This is the middle body of a closed, fanless servo motor: it holds the stator, carries off its heat and joins two end shields 127 mm apart. Measured from the front end on the axis, a steel stator ring 108.2 mm in diameter and 76 mm long starts at 26.5 mm and goes in from the rear; the shields enter 7 mm with O-ringed spigots of 106.96 mm in front and 107.96 mm behind. M5 screws reach 11 mm in, eight in front at (±54, ±30.5) and (±30.5, ±54), four behind at (±54, 30.5) and (±30.5, -54). Four M8 screws with 13 mm heads lie outside the body on a 130 mm circle, at 45 degrees. A nameplate of 76 x 24 mm and a warning label of 37.5 x 20.5 mm are glued lengthwise at mid-height to the two side faces, one on each, with their centres 63.5 and 104.5 mm from the front end. Peak torque is 20.3 N m, the temperature -30 to 125 °C, the number 6,000 a year.

The section can stay the same over the whole length, so I extrude it in 6082-T6, saw it, and bore and tap the ends. The bore is 108 mm, so the stator is shrunk in with 0.2 mm. Between 20 and 125 °C the aluminium outgrows the steel by 0.13 mm, and the grip remains. It costs 0.2 / 108 × 69,000 = 128 MPa of hoop stress on average at room temperature, and more in the thin corners. At -30 °C the fit grows to 0.26 mm and the average to 0.26 / 108 × 69,000 = 166 MPa. The 4 mm corners carry the same pull as the thicker wall beside them and bear about 1.5 times the average: 250 MPa round a rigid stator, and some 190 MPa since the steel ring gives too. 6063-T6 is easier to press but only sure to 170 MPa, so its corners could stretch in the cold and lose part of the grip for good. 6082-T6 is good for 250 MPa, 1.3 times what the corners bear. It conducts about a seventh less heat, which matters little through so thin a wall.

In front the bore narrows to 107 mm, and this 0.5 mm step stops the stator at 26.5 mm. The corners are cut back to 58 mm from the axis, which leaves 0.5 mm beside an M8 head and 4 mm of wall, the thinnest round the stator. The sides stand out to 59 mm and give the M5 threads their metal; these are 13 mm deep. On the left and right faces, a V groove 4 mm deep runs on each side of a middle flat. Lead-ins at both mouths guide the O-rings.

CAD program (build123d, mm):

```python
"""Housing. z = 0 is its front end, and the body runs toward -z.

STACK_MID and STACK_FRONT count from the front shield's mounting face, FLANGE_T ahead of that end.
"""

from functools import cache
from math import acos, radians, sin, tan
from build123d import *

HALF = 59                       # half the square of flange and housing
FLANGE_T = 12.5
SCREW_OUT, SCREW_OFF = 54, 30.5  # housing screws: from the axis, and from a side's middle
LEAD_IN = 0.5
HOUSING_L = 127
TOP_HALF, TOP_R = 37, 5.5
RIB_TOP = 36.5
VEE = (13.3, 20.7, 25.5)        # a side groove's inner edge, root and outer edge
VEE_DEPTH = 4
CHANNEL, CHANNEL_R = 82, 7      # x + y on the floor of a corner channel
STATOR_D, FRONT_REGISTER = 108, 107  # the step between them stops the stator
HOUSING_TAP = (5, 0.8, 13, 16)
DRILL_POINT = 140
SHEETS = 152
SHEET_T = 0.5
STACK_L, STACK_MID = SHEETS * SHEET_T, -77
STACK_FRONT = STACK_MID + STACK_L / 2
FRONT_SCREWS = [(sx * x, sy * y) for x, y in ((SCREW_OUT, SCREW_OFF), (SCREW_OFF, SCREW_OUT)) for sx in (1, -1) for sy in (1, -1)]
REAR_SCREWS = [(sx * x, y) for x, y in ((SCREW_OUT, SCREW_OFF), (SCREW_OFF, -SCREW_OUT)) for sx in (1, -1)]


def corners(points):
    """For each corner (x, y, radius) of a closed outline: where its arc starts, passes and ends."""
    out = []
    for before, here, after in zip([points[-1], *points], points, [*points[1:], points[0]]):
        p, radius = Vector(*here[:2]), here[2] if len(here) > 2 else 0
        u, v = (Vector(*before[:2]) - p).normalized(), (Vector(*after[:2]) - p).normalized()
        half = acos(max(-1, min(1, u.dot(v)))) / 2
        out.append((p + u * (radius / tan(half)), p + (u + v).normalized() * (radius / sin(half) - radius), p + v * (radius / tan(half))) if radius else (p,))
    return out


def outline(points):
    """A face from corners (x, y) or (x, y, radius)."""
    arcs, edges = corners(points), []
    for arc, following in zip(arcs, [*arcs[1:], arcs[0]]):
        if len(arc) == 3:
            edges.append(Edge.make_three_point_arc(*arc))
        edges.append(Edge.make_line(arc[-1], following[0]))
    face = Face(Wire(edges))
    return face if face.normal_at().Z > 0 else -face


def turned(points, mode=Mode.ADD):
    """Revolves corners (r, z) or (r, z, radius) about z."""
    return revolve(Plane.XZ * outline(points), Axis.Z, mode=mode)


def both_sides(points):
    """An outline from its half at +x."""
    return [*points, *[(-p[0], *p[1:]) for p in reversed(points)]]


def tapped(planes, size):
    """Blind tapped holes, down from each plane's origin."""
    d, pitch, thread, drill = size
    core = (d - pitch) / 2
    point = core / tan(radians(DRILL_POINT / 2))
    hole = Solid.revolve(Plane.XZ * outline([(0, 0), (d / 2, 0), (d / 2, -thread), (core, -thread), (core, -drill), (0, -drill - point)]), 360, Axis.Z)
    add([plane.location * hole for plane in planes], mode=Mode.SUBTRACT)


def facing(points, z, way):
    return [Plane((x, y, z), z_dir=(0, 0, way)) for x, y in points]


def channel(half, top_r, inset=0):
    """A corner channel, from the side's rib to the top face."""
    rib, top, floor = RIB_TOP - inset, TOP_HALF - inset, CHANNEL - 1.4 * inset
    return [(half, rib, 1), (floor - rib, rib, CHANNEL_R), (top, floor - top, CHANNEL_R), (top, half, top_r)]


def from_quarter(points):
    return both_sides([*[(p[0], -p[1], *p[2:]) for p in reversed(points)], *points])


def housing_section():
    return from_quarter([(HALF, VEE[0], 1), (HALF - VEE_DEPTH, VEE[1], 1), (HALF, VEE[2], 1), *channel(HALF, TOP_R)])


def housing_bore():
    step, front, rear = STACK_FRONT + FLANGE_T, FRONT_REGISTER / 2, STATOR_D / 2
    return [(front + LEAD_IN, 0), (front, -2 * LEAD_IN), (front, step), (rear, step), (rear, 2 * LEAD_IN - HOUSING_L), (rear + LEAD_IN, -HOUSING_L)]


@cache
def make_housing():
    with BuildPart() as housing:
        extrude(outline(housing_section()), -HOUSING_L)
        turned([(0, 0), *housing_bore(), (0, -HOUSING_L)], Mode.SUBTRACT)
        tapped(facing(FRONT_SCREWS, 0, 1) + facing(REAR_SCREWS, -HOUSING_L, -1), HOUSING_TAP)
    return housing.part


result = make_housing()
```
